Three sensor and power leads, each 4 mm thick, run up a robot's neck and have to turn with it by ±80°. Something must hold them at the rear of the turning neck bracket, so that their slack stays below.

- Bracket: rear edge 8 high and flat, with two M3 threads 25 apart, 4.2 above its underside.
- The fixed collar's rim lies 1 below the bracket's underside. Nothing may hang down to it.
- The leads pass upright, 5.5 apart and 6.5 behind the bracket's edge. They have plugs on their ends, so they can't be threaded through.
- Load: the light pull of the leads as they twist.
- One a robot, 200 robots a year.

Leads with plugs on must go in from the side, so each gets an eye with an open mouth. The eye is 3.8 across and grips the 4 mm lead lightly. The mouth is 3 wide: the lead is squeezed through and stays in.

With eyes 5.5 apart, 1.7 of wall is left between them. PA12 is tough enough for walls like that, and powder printing makes the undercut eyes without a tool, which 200 small pieces a year wouldn't pay for.

The body is 7.6 high, so it stays within the bracket's 8 mm edge and clear of the collar. A foot 32 wide and 3 thick takes the two M3 screws, one on each side of the eyes, where a driver reaches them from behind.

CAD program (build123d, mm):

```python
"""Neck guide. The head's three leads snap into its eyes and go round with the neck; their slack lies under the collar.

Its foot lies against the bracket's rear edge at y = 0, and y points back. z points up from the height of the screws, 4.2 above the bracket's underside.
"""

import math
from dataclasses import dataclass, replace
from build123d import *

X, Y, Z = Vector(1, 0, 0), Vector(0, 1, 0), Vector(0, 0, 1)
PLANES = {"x": (Plane.YZ, X), "y": (Plane.XZ, Y), "z": (Plane.XY, Z)}
ADD = Mode.ADD
CUT = Mode.SUBTRACT
LEAD_D = 4
CLEARANCE = {2: 2.4, 2.5: 2.9, 2.9: 3.4, 3: 3.4, 4: 4.5, 5: 5.5, 6: 6.6}
COUNTERBORE = {2: 4.4, 2.5: 5.1, 2.9: 6.5, 3: 6.1, 4: 7.6, 5: 9.1, 6: 10.6}
CAP = "ISO4762"
SUNK = "ISO10642"


def frame(origin=(0, 0, 0), z=Z, y=None):
    """A place whose own z, and own y if given, point along those ways."""
    y = y if y is not None else Y if abs(z.Z) > 0.9 else Z
    return Plane(origin, y.cross(z), z).location


def both_sides(half):
    return [*half, *[(-u, *rest) for u, *rest in reversed(half)]]


def belt(arcs):
    """The face inside a taut belt laid anticlockwise round circles (u, v, r); a negative radius presses from outside."""
    runs = []
    for (u0, v0, r0), (u1, v1, r1) in zip(arcs, [*arcs[1:], arcs[0]]):
        heading = math.atan2(v1 - v0, u1 - u0) + math.asin((r0 - r1) / math.hypot(u1 - u0, v1 - v0))
        out = Vector(math.sin(heading), -math.cos(heading))
        runs.append((Vector(u0, v0) + out * r0, Vector(u1, v1) + out * r1, heading))
    edges = []
    for (_, _, r), before, after in zip(arcs, [runs[-1], *runs], runs):
        if (before[1] - after[0]).length > 1e-6:
            edges.append(Edge.make_tangent_arc(before[1], (math.cos(before[2]), math.sin(before[2])), after[0]))
        edges.append(Edge.make_line(*after[:2]))
    return Face(Wire(edges))


def outline(points, grow=0.0):
    """The face inside corners (u, v) or (u, v, radius), grown all round by that much."""
    points = [(*p, 0)[:3] for p in points]
    if sum(a[0] * b[1] - b[0] * a[1] for a, b in zip(points, [*points[1:], points[0]])) < 0:
        points.reverse()
    arcs = []
    for before, (u, v, r), after in zip([points[-1], *points], points, [*points[1:], points[0]]):
        here = Vector(u, v)
        a, b = (here - Vector(*before[:2])).normalized(), (Vector(*after[:2]) - here).normalized()
        r = math.copysign(r, a.cross(b).Z)
        centre = here + Z.cross(a + b) / (1 + a.dot(b)) * (r or -grow)
        arcs.append((centre.X, centre.Y, r and r + grow))
    return belt(arcs)


def oblong(u0, u1, v0, v1, r=0):
    return outline([(u0, v0, r), (u1, v0, r), (u1, v1, r), (u0, v1, r)])


def disc(u, v, r):
    return Pos(u, v) * Face(Wire.make_circle(r))


def prism(face, axis, lo, hi):
    """A face drawn in (y, z), (x, z) or (x, y), swept along x, y or z."""
    plane, way = PLANES[axis]
    return Solid.extrude(Pos(way * lo) * plane.location * face, way * (hi - lo))


def slab(faces, axis, lo, hi, mode=ADD):
    """Extrudes one sketch or several between two levels of an axis."""
    add([prism(face, axis, lo, hi) for face in (faces if isinstance(faces, list) else [faces])], mode=mode)


def spun(profile):
    """A solid turned about z from points (diameter, z) or (diameter, z, chamfer)."""
    spots, points = [Vector(p[0] / 2, 0, p[1]) for p in profile], []
    for k, (spot, point) in enumerate(zip(spots, profile)):
        near = (spots[k - 1], spots[(k + 1) % len(spots)])
        points += [spot + (n - spot).normalized() * point[2] for n in near] if len(point) > 2 else [spot]
    return Solid.revolve(Face(Wire.make_polygon(points)), 360, Axis.Z)


def turned(profile, places=(Location(),), mode=ADD):
    """Revolves a profile at each place."""
    solid = spun(profile)
    add([place * solid for place in places], mode=mode)


@dataclass(frozen=True)
class Screws:
    """A set of like screws. Each seat lies in the joint face, its z toward the head; grip is what lies under the head."""

    d: float
    length: float
    grip: float
    seats: list
    kind: str = CAP

    def at(self, place):
        return replace(self, seats=[place * s for s in self.seats])


def screws(d, length, grip, points, way=Z, kind=CAP):
    return Screws(d, length, grip, [frame(p, way) for p in points], kind)


def clear_holes(s, room=None):
    """Clearance holes, with counterbores or countersinks that rise by room above the grip."""
    room = s.d + 1 if room is None else room
    hole, wide = CLEARANCE[s.d], math.ceil(22.39 * s.d) / 10 if s.kind == SUNK else COUNTERBORE[s.d]
    cone = (wide - hole) / 2 if s.kind == SUNK else 0
    head = [(wide, s.grip), (wide, s.grip + room)] if room else [(wide, s.grip)] if cone else []
    turned([(0, 0), (hole, 0), (hole, s.grip - cone), *head, (0, s.grip + room)], s.seats, CUT)


GUIDE_EYES, GUIDE_EYE_Y = (-5.5, 0, 5.5), 6.5
GUIDE_SCREWS = screws(3, 8, 3, [(x, 0, 0) for x in (-12.5, 12.5)], Y)

with BuildPart() as part:
    slab(outline(both_sides([(16, 0), (16, 3), (9, 3), (9, GUIDE_EYE_Y + 3, 1)])), "z", -3.8, 3.8)
    slab([disc(x, GUIDE_EYE_Y, LEAD_D / 2 - 0.1) for x in GUIDE_EYES], "z", -4, 4, CUT)
    slab([oblong(x - 1.5, x + 1.5, GUIDE_EYE_Y, 12) for x in GUIDE_EYES], "z", -4, 4, CUT)
    clear_holes(GUIDE_SCREWS, 0)

result = part.part
```
